The lever that locks a folding drone arm open is still missing. It is worked by a gloved hand, in rain and spray; 8,000 a year, four per aircraft.

Datum: the lever's pivot, x along the shut lever.

- It pivots on two 5 mm dowels that stand inward from lugs 18.4 mm apart. The dowel ends are 10.4 mm apart.
- At x 50 it carries a cross pin, 7.95 mm in diameter and 20 mm long. A 6 mm hexagon rod runs from there back past the pivot, between the dowels, and pulls with 1 kN. Springs 12 mm across sit on the rod just beyond the pin.
- Shut, the rod's line passes 2.3 mm from the pivot, on the side that keeps the lever closed. The lever then rests on a round collar at x 68 to 82.
- A safety leaf hooks behind the lever at x 61 to 62; leave its outer side open there.

Opening should take under 50 N.

The rod has to lie in the lever's middle, so the lever is two cheeks joined at the grip. It is blanked from 2 mm 304 stainless and folded to a U, then both cheeks are drilled and reamed together so the holes line up. At 8,000 a year the stamping tool is worthwhile.

The cheeks are 18 mm over their outsides, with 0.2 mm to each lug. The 14 mm between them clears the 12 mm springs. Each cheek carries 500 N, which bears on the dowel with 500 / (5 x 2) = 50 MPa.

The lever reaches 112 mm from its pivot. Its folded back starts at x 66, 4 mm beyond the safety leaf, and forms a rounded grip to the end. Shut, the rod holds it with 1,000 x 0.0023 = 2.3 N m, so opening takes about 26 N at the grip's middle, before friction.

The part in CadQuery (millimetres):

```python
"""Latch handle. Two cheeks that straddle the rod, joined by the grip"""

import cadquery as cq

PIN_HOLE = 8
LEVER_T, LEVER_W, LEVER_H, LEVER_CRANK, GRIP_START, LEVER_END = 2, 12, 18, 50, 66, 112

edge, back, half = -LEVER_W / 2, -LEVER_W / 2 - 2 * LEVER_T, LEVER_H / 2

cheek = (
    cq.Workplane("XY", origin=(0, 0, half - LEVER_T))
    .moveTo(0, edge)
    .lineTo(LEVER_END, edge)
    .lineTo(LEVER_END, -edge)
    .lineTo(0, -edge)
    .threePointArc((edge, 0), (0, edge))
    .close()
    .moveTo(0, 0)
    .circle(5.1 / 2)
    .moveTo(LEVER_CRANK, 0)
    .circle(PIN_HOLE / 2)
    .extrude(LEVER_T)
)

# The grip is a channel with rounded corners, open toward the cheeks
grip_length = LEVER_END - GRIP_START
hollow = (
    cq.Workplane("XY", origin=(GRIP_START, back + LEVER_T, LEVER_T - half))
    .box(grip_length, LEVER_T, LEVER_H - 2 * LEVER_T, centered=False)
    .edges("|X and <Y")
    .fillet(LEVER_T - 0.01)
)
grip = (
    cq.Workplane("XY", origin=(GRIP_START, back, -half))
    .box(grip_length, 2 * LEVER_T, LEVER_H, centered=False)
    .edges("|X and <Y")
    .fillet(2 * LEVER_T - 0.01)
    .cut(hollow)
)

result = grip.union(cheek).union(cheek.mirror("XY"))
```
